Front and side walls of an outdoor robot's body. Datum: x = 0 centre, y = 0 drive axle, front towards −y, z = 0 ground.
- Floor and top frame, 332 mm wide, fit between the walls; the front wall's inner face is at y = −384.
- Castors sweep circles of 103 mm radius about (±115, −289.5), up to z = 143. The floor's underside is at z = 149 there and falls to 60 between y = −90 and −16.
- Drive axis at z = 90: a 25 mm spigot passes each wall, with four M4 on a 50 circle, 22° off level. Four screw heads, 7.6 across on a 35 circle at 45°, reach 2.2 mm outward from the inner face.
- The floor has 20 mm tabs at y = 20 to 40.
- Sensor heads of 20 mm, in pairs 35 apart, z = 211: front at x = ±63.5, sides at y = −296.
- Light windows 161 x 13 at y = −154.5, z = 227.
- The rear cover's outer face is at y = 52, the lid's top at z = 268.
- Wet grass, rain. 300 a year.

The walls must close the body above the castors' swing and carry the drives' openings in the right places. I make front and sides from one 2 mm 5052 blank, so no seam faces forward. The two front corners are rolled to 40 mm outside radius.

At 2 mm the wall takes up nearly all of the 2.2 mm gearbox screw heads, so the part outside needs only shallow recesses.

The lower edge runs at z = 146 in front, 3 mm above the castor forks and 3 mm below the floor, whose edge it hides. From y = −95 to −70 it drops to 60 and covers the motors. The upper rear corner is rounded to 55 mm.

All openings are cut in the flat. The drive opening is 28 mm, 3 more than the spigot, so the wall never decides where the wheel is centred. A notch on each side takes the floor's tab with 0.2 mm of play and sets its height for welding.

The part in CadQuery (millimetres):

```python
"""Shell. Front and side walls, rolled from one blank."""

import math
import cadquery as cq

TYRE_R = 90
AXLE_Z = TYRE_R
SHEET, PLATE = 2, 3  # thickness of the walls and of the floor
CLEAR = {2.5: 2.7, 3: 3.4, 4: 4.5, 5: 5.5}  # clearance hole for each screw
BODY_X, FRONT_Y, BACK_Y, TOP_Z = 168, -386, 53, 268
CORNER_R, SHOULDER_R = 40, 55
SKIRT_Z, KEEL_Z = 146, 60
STEP_TOP_Y, STEP_FOOT_Y = -95, -70
SONAR_Z, SONAR_FRONT_X, SONAR_SIDE_Y = 211, 63.5, -296
SONAR_PITCH, SONAR_HEAD_D = 35, 20
LIGHT_Y, LIGHT_Z, LIGHT_L, LIGHT_H = -154.5, 227, 161, 13
KEEL_TAB_Y, TAB_PLAY = (20, 40), 0.2  # the floor's tabs, in notches of the shell behind the wheels
PILOT_D = 25
GEARBOX_PCD = 35
HOUSING_PCD, HOUSING_ANGLES = 50, (22, 158, 202, 338)


def polar(r, angle):
    return r * math.cos(math.radians(angle)), r * math.sin(math.radians(angle))


GEARBOX_SCREWS = [polar(GEARBOX_PCD / 2, a) for a in (45, 135, 225, 315)]
HOUSING_SCREWS = [polar(HOUSING_PCD / 2, a) for a in HOUSING_ANGLES]

walls = (
    cq.Workplane("XY", origin=(0, 0, KEEL_Z))
    .moveTo(-BODY_X, BACK_Y)
    .lineTo(-BODY_X, FRONT_Y + CORNER_R)
    .tangentArcPoint((-BODY_X + CORNER_R, FRONT_Y), relative=False)
    .lineTo(BODY_X - CORNER_R, FRONT_Y)
    .tangentArcPoint((BODY_X, FRONT_Y + CORNER_R), relative=False)
    .lineTo(BODY_X, BACK_Y)
    .lineTo(BODY_X - SHEET, BACK_Y)
    .lineTo(BODY_X - SHEET, FRONT_Y + CORNER_R)
    .tangentArcPoint((BODY_X - CORNER_R, FRONT_Y + SHEET), relative=False)
    .lineTo(-BODY_X + CORNER_R, FRONT_Y + SHEET)
    .tangentArcPoint((-BODY_X + SHEET, FRONT_Y + CORNER_R), relative=False)
    .lineTo(-BODY_X + SHEET, BACK_Y)
    .close()
    .extrude(TOP_Z - KEEL_Z)
)

side_profile = (
    cq.Workplane("YZ")
    .polyline([
        (FRONT_Y - 1, TOP_Z),
        (FRONT_Y - 1, SKIRT_Z),
        (STEP_TOP_Y, SKIRT_Z),
        (STEP_FOOT_Y, KEEL_Z),
        (BACK_Y, KEEL_Z),
        (BACK_Y, TOP_Z),
    ])
    .close()
    .extrude(BODY_X + 1, both=True)
    .edges("|X and (not <Y) and (not >Z)")
    .fillet(5)
    .edges("|X and >Y and >Z")
    .fillet(SHOULDER_R)
)

side_openings = (
    cq.Workplane("YZ")
    .pushPoints([(SONAR_SIDE_Y + s * SONAR_PITCH / 2, SONAR_Z) for s in (-1, 1)])
    .circle(SONAR_HEAD_D / 2 + 0.3)
    .extrude(BODY_X + 1, both=True)
    .moveTo(LIGHT_Y, LIGHT_Z)
    .rect(LIGHT_L, LIGHT_H)
    .extrude(BODY_X + 1, both=True)
)

# way for the drive, with room for the gearbox's screw heads
drive_way = (
    cq.Workplane("YZ", origin=(0, 0, AXLE_Z))
    .circle(PILOT_D / 2 + 1.5)
    .extrude(BODY_X + 1, both=True)
    .pushPoints(GEARBOX_SCREWS)
    .circle(4.4)
    .extrude(BODY_X + 1, both=True)
    .pushPoints(HOUSING_SCREWS)
    .circle(CLEAR[4] / 2 + 0.25)
    .extrude(BODY_X + 1, both=True)
)

# notch for the floor's tab
tab_notch = (
    cq.Workplane("YZ", origin=(0, sum(KEEL_TAB_Y) / 2, KEEL_Z))
    .rect(KEEL_TAB_Y[1] - KEEL_TAB_Y[0] + TAB_PLAY, 2 * PLATE)
    .extrude(BODY_X + 1, both=True)
)

front_sonars = (
    cq.Workplane("XZ", origin=(0, FRONT_Y, 0))
    .pushPoints([
        (x + s * SONAR_PITCH / 2, SONAR_Z)
        for x in (SONAR_FRONT_X, -SONAR_FRONT_X)
        for s in (-1, 1)
    ])
    .circle(SONAR_HEAD_D / 2 + 0.3)
    .extrude(-SHEET)
)

shell = (
    walls.intersect(side_profile)
    .cut(side_openings)
    .cut(drive_way)
    .cut(tab_notch)
    .cut(front_sonars)
)

result = shell
```
